Frame for a rover's small light panel, which shows the battery's charge and one colour light. Sizes are in mm from the panel's centre on top of the deck.
- Deck: 1.9 thick, with a window 31 × 13 and two round-ended slots, 7 × 2.4, at y ±10.45.
- Light board: 31.6 × 17, flat against the deck's underside, with 2.3 holes at x ±12, y 3.6 for 2 × 6 thread-forming screws from below.
- Lights: four at x −12.5, −6.7, −0.9 and 4.9, and a larger one at x 11.8, all at y −2.2. Neighbouring lights should read as separate points.
- A smoked film, 0.38 thick, is stuck on top, and its edge shouldn't catch fingernails.
- No screws may show from above.
- 20,000 a year.

No screw may show, so bezel and board clamp the deck between them. Two bosses reach down through the window but stop 0.15 short of the board. Tightening the screws therefore grips the deck instead of just drawing boss and board together. The pilot holes are blind, with 0.9 of plastic left under the film.

Two lugs, 5 × 1.2, drop into the deck's slots and locate the bezel. Its outline is 41 × 22.4, widest in the middle, and covers the window but not the whole of the slots: they reach out to y ±11.65, so a slit of 0.4 to 0.7 would show beside each long edge. A lip at the bezel's foot therefore covers each slot, 1 thick, 9 long and out to y ±12.1. That is 0.45 past the slot, more than the 0.15 that the lugs can shift sideways, and makes the bezel 24.2 wide at the lips. It stands 4.3 high, with a 1.7 chamfer round the top.

The roof is about 2 thick, less the film's recess. Each light has its own hole through it, 2.6 for the four small ones and 3.6 for the large one, which keeps them apart to the eye. The film lies in a recess of its own thickness, so its edge is flush. PC-ABS V0 moulds the whole piece in a straight pull, parted at the deck.

The model, in build123d:

```python
"""LED bezel."""

import math
from build123d import *

DRAFT = 1  # degrees, on mouldings where no other is given
SIDES = (1, -1)  # left, right
SHEET = 1.9
PILOT_2 = 1.6
PANEL_L = 41
PANEL_W = 22.6
PANEL_END_W = 16.6
PANEL_H = 4.3
PANEL_LUG_Y = 10
PANEL_LUG = (5, 1.2)
PANEL_LIP_Y, PANEL_LIP, PANEL_LIP_H = 11, (9, 2.2), 1  # out to 12.1, as the deck's slots reach 11.65
FILM_T = 0.38
OVERLAY_INSET = 2.8
GAUGE_LEDS, RGB_LED = [(-12.5 + 5.8 * k, -2.2) for k in range(4)], (11.8, -2.2)
PANEL_SCREWS = [(-12, 3.6), (12, 3.6)]


def outline(corners, plane=Plane.XY):
    """A face through corners (u, v) or (u, v, radius)."""
    edges, ends, crowns = [], [], []
    if sum(a[0] * b[1] - a[1] * b[0] for a, b in zip(corners, [*corners[1:], corners[0]])) < 0:
        corners = corners[::-1]
    for k, corner in enumerate(corners):
        before, here, after = (Vector(*corners[(k + n) % len(corners)][:2]) for n in (-1, 0, 1))
        radius = corner[2] if len(corner) > 2 else 0
        back, on = (before - here).normalized(), (after - here).normalized()
        half = math.radians(back.get_angle(on)) / 2
        run = radius / math.tan(half)
        ends.append((here + back * run, here + on * run))
        crowns.append(here + (back + on).normalized() * radius * (1 / math.sin(half) - 1) if radius else None)
    for (start, end), crown, (next_start, _) in zip(ends, crowns, ends[1:] + ends[:1]):
        if crown is not None:
            edges.append(Edge.make_three_point_arc(start, crown, end))
        edges.append(Edge.make_line(end, next_start))
    return plane * Face(Wire(edges))


def span(u0, u1, v0, v1, radius=0):
    """The corners of a rectangle, by its edges."""
    return [(u0, v0, radius), (u1, v0, radius), (u1, v1, radius), (u0, v1, radius)]


def around(at, size, radius=0):
    """The corners of a rectangle, by its middle."""
    return span(at[0] - size[0] / 2, at[0] + size[0] / 2, at[1] - size[1] / 2, at[1] + size[1] / 2, radius)


def both_sides(corners):
    """An outline's left half, and its mirror image."""
    return [*corners, *((u, -v, *r) for u, v, *r in reversed(corners))]


def level(z):
    return Plane.XY.offset(z)


def drafted(corners, z0, z1, draft=DRAFT):
    """The outline at z0, narrowing toward z1."""
    face = outline(corners, level(z0))
    if not draft:
        return Solid.extrude(face, (0, 0, z1 - z0))
    solid = Solid.extrude_taper(face, (0, 0, abs(z1 - z0)), draft)
    return solid if z1 > z0 else solid.mirror(level(z0))


def pin(at, d, z0, z1, draft=DRAFT):
    """A boss or core pin of diameter d at z0, narrowing toward z1."""
    plane, length = Plane((*at, z0), z_dir=(0, 0, z1 - z0)), abs(z1 - z0)
    if not draft:
        return Solid.make_cylinder(d / 2, length, plane)
    return Solid.make_cone(d / 2, d / 2 - length * math.tan(math.radians(draft)), length, plane)


def panel_edge(inset=0):
    x = PANEL_L / 2 - inset
    return both_sides([(-x, PANEL_END_W / 2 - inset * 0.86, 4.6 - inset), (0, PANEL_W / 2 - inset, 8), (x, PANEL_END_W / 2 - inset * 0.86, 4.6 - inset)])


def panel_room():
    return drafted(panel_edge(2.2), 0, PANEL_H - 2)


with BuildPart() as bezel:
    add(drafted(panel_edge(), 0, PANEL_H))
    chamfer(bezel.edges().group_by(Axis.Z)[-1], 1.7)
    add([drafted(panel_edge(OVERLAY_INSET - 0.15), PANEL_H, PANEL_H - FILM_T, 0), panel_room()], mode=Mode.SUBTRACT)
    add([pin(at, 2.6, PANEL_H, PANEL_H - 2, 0) for at in GAUGE_LEDS] + [pin(RGB_LED, 3.6, PANEL_H, PANEL_H - 2, 0)], mode=Mode.SUBTRACT)
    # Lips at the foot that cover the deck's slots
    add([drafted(around((0, s * PANEL_LIP_Y), PANEL_LIP, 0.5), 0, PANEL_LIP_H) for s in SIDES])
    # Lugs that locate it in the deck, and bosses that stop short, so that the board clamps the deck from below
    add([drafted(around((0, s * PANEL_LUG_Y), PANEL_LUG), 0, 0.2 - SHEET) for s in SIDES])
    add([pin(at, 4.6, PANEL_H - 2, 0.15 - SHEET) for at in PANEL_SCREWS])
    add([pin(at, PILOT_2, -SHEET, PANEL_H - 1.28, 0) for at in PANEL_SCREWS], mode=Mode.SUBTRACT)

result = bezel.part
```
